Twelve of these a year stop a slewing mast at the ends of its swing, two to a machine. Each stands on a 15 mm steel deck and holds a rubber buffer, 50 mm in diameter and 30 mm long with an M10 stud 28 mm long, whose axis lies 30 mm above the deck and 310 mm from the slew axis, square to the radius. The slew drive can press the mast's lug on the buffer with 3.3 kN m; a turntable passes 66 mm above the deck, gear teeth reach out to 255 mm from the slew axis, and a guard begins at 377 mm.

The drive's torque at 310 mm gives 3.3 / 0.31 = 10.6 kN on the buffer, 30 mm above the deck. That is 320 N m at the post's foot.

A plain upright block of S355 plate is enough. At 70 mm wide and 20 mm thick its foot has a section modulus of 4,670 mm³, so it bends at 68 MPa. It is welded to the deck.

The width backs the whole buffer with 10 mm to spare on each side, and fits between gear and guard. The height of 58 mm covers the buffer's top edge at 55 mm and leaves 8 mm under the turntable.

The outline is laser cut. One M10 thread goes right through, 30 mm above the foot: 20 mm of thread, and the stud's end stands out 8 mm behind.

CAD program (CadQuery, mm):

```python
"""Buffer post, drawn lying flat about its middle: y points up, and the foot on the deck is at y = -29."""

import cadquery as cq

DECK_Z = 610
STOP_PLATE = (70, 58, 20)
BUFFER_Z = 640


def make_buffer_post():
    return (
        cq.Workplane("XY")
        .box(*STOP_PLATE)
        .faces(">Z")
        .workplane(origin=(0, BUFFER_Z - DECK_Z - STOP_PLATE[1] / 2, 0))
        .hole(10)
    )


result = make_buffer_post()
```
